This slide keeps a cabinet door shut. It sits in the door handle, behind a 2.5 x 14 mm pin that crosses a 6 mm square shaft. The pin is upright at OFF, level at ON. At rest the slide lets it through at OFF only; pushed right, it must bar it at OFF and free it at ON.

Origin: shaft axis on the slide's running face, x right, y up, heights forward.
- Rails 21.4 mm apart; cover at height 2.3. The upper rail is open from x = -14.55 to -2.2, for an arm that limits the stroke to 10.3 mm.
- Return spring: 5.4 mm across, along y = 16.4, pushing left at x = -12.5.
- Padlock hasp: its tail pushes right from x = -21.3 at height 7.8, between cheeks 8.4 mm apart.
- Release tool: comes from the left at y = -10, height 3.
- Hub: at OFF its flange reaches x = -7.5 up to height 6.4; above is a 19.3 mm journal.

The door may be pulled with 150 N at ON. Slight damp. 20,000 a year.

One flat plate can do all three jobs if its openings are right.

- A slot 9.2 mm wide clears the shaft, 8.5 mm over its corners, along the whole stroke.
- A cross slot of 3.6 x 15 mm passes the upright pin at rest. About 3 mm of travel bars it.
- At ON the level pin reaches 7 mm to the right and the shaft's slot only 4.6, so 2.4 mm of the pin's end is caught. Pushing the plate about 3 mm frees it. A 150 N pull gives roughly 150 / (2.4 x 2.5) = 25 MPa under the pin.

The plate is 2 mm thick, to run under the cover at 2.3 mm. Three upstands take the pushes: an ear for the spring, a pad for the release tool and a 7 mm wide post for the hasp's tail. The post is 3.4 mm thick low down, but only 1.4 mm at the top, where it would otherwise hit the hub's journal at full stroke.

Die-cast zinc gives plate and upstands in one piece, stiff at 2 mm, and doesn't rust.

CAD program (CadQuery, mm):

```python
"""Latch plate. Slides behind the cross pin. At rest its slot passes the pin at OFF only; pushed aside, it bars the pin at OFF and passes it at ON.
Here z counts from the switch's mounting face, so the slide's running face, the brief's height 0, lies at z = 138; the plate is drawn 0.05 clear of it"""

from math import radians, tan
import cadquery as cq

DRAFT = 0.6
WALL = 2
PLAY = 0.2
CROSS_PIN_L = 14
DOOR = 136.5
COLLAR_DECK = 148.5
BASE_T = 1.5
LATCH_Z, LATCH_T, LATCH_W, LATCH_STROKE, LATCH_EAR, TROUGH_END, TROUGH_Y = DOOR + BASE_T + 0.05, 2, 21, 10.3, -12.5, 11, 16.4
HUB_THRUST = 144.4
HASP_PIVOT = (-13, 167.5)
TAIL_LEAN = 21
CROSS_HOLE = 2.5


def level(z):
    return cq.Workplane("XY", origin=(0, 0, z))


def flipped(points):
    """A half outline, closed by its mirror image in the X axis."""
    return [*points, *((x, -y) for x, y in reversed(points))]


def span(x0, x1, y0, y1, height):
    """A drafted block that stands on the latch's underside."""
    return (
        level(LATCH_Z)
        .center((x0 + x1) / 2, (y0 + y1) / 2)
        .rect(x1 - x0, y1 - y0)
        .extrude(height, taper=1)
    )


LOCK_SPRING = (5.4, 0.6, TROUGH_END - LATCH_EAR)


def tail_x(z):
    """Where the inner face of the hasp's tail crosses the level z."""
    return HASP_PIVOT[0] - (HASP_PIVOT[1] - z) * tan(radians(TAIL_LEAN))


DIMPLE = (-10, DOOR + 4.5)

crest, face = COLLAR_DECK - 2.7, tail_x(COLLAR_DECK - 2.7) - 0.05

plate = (
    cq.Sketch()
    .polygon([
        (-24, -LATCH_W / 2),
        (10, -LATCH_W / 2),
        (10, LATCH_W / 2),
        (-24, LATCH_W / 2),
        (-24, -LATCH_W / 2),
    ])
    .vertices("<X").fillet(1)
    .reset()
    .vertices(">X").fillet(2)
    .reset()
)
result = (
    level(LATCH_Z)
    .placeSketch(plate)
    .extrude(LATCH_T, taper=1)
    .union(span(LATCH_EAR - WALL, LATCH_EAR, 0, TROUGH_Y, LATCH_T))
)

# the openings are widest at the top, and narrow downwards
grow = 2 * LATCH_T * tan(radians(1))
top_down = cq.Plane(origin=(0, 0, LATCH_Z + LATCH_T), xDir=(1, 0, 0), normal=(0, 0, -1))
pin_l, pin_w = CROSS_PIN_L + 1 + grow, CROSS_HOLE + 1.1 + grow
slot = (
    cq.Workplane(top_down)
    .center(-LATCH_STROKE / 2, 0)
    .slot2D(LATCH_STROKE + 9.2 + grow, 9.2 + grow)
    .extrude(LATCH_T, taper=1)
)
pin_off = cq.Workplane(top_down).rect(pin_w, pin_l).extrude(LATCH_T, taper=1)
pin_on = cq.Workplane(top_down).center(-LATCH_STROKE, 0).rect(pin_l, pin_w).extrude(LATCH_T, taper=1)
result = result.cut(slot).cut(pin_off).cut(pin_on)

# ear for the spring, and pad for the pin that frees the door
ear_h = LOCK_SPRING[0] - PLAY
result = (
    result
    .union(span(LATCH_EAR - WALL, LATCH_EAR, TROUGH_Y - 2.6, TROUGH_Y + 2.6, ear_h))
    .union(span(-24, -21.5, DIMPLE[0] - 2.4, DIMPLE[0] + 2.4, ear_h))
)

# post that the hasp's tail pushes
for thick, top in ((1.4, crest), (3.4, HUB_THRUST - 0.3)):
    post = (
        level(LATCH_Z)
        .polyline(flipped([(face, 1), (face + 0.5, 3.5), (face + thick, 3.5)]))
        .close()
        .extrude(top - LATCH_Z, taper=DRAFT)
    )
    result = result.union(post)
```
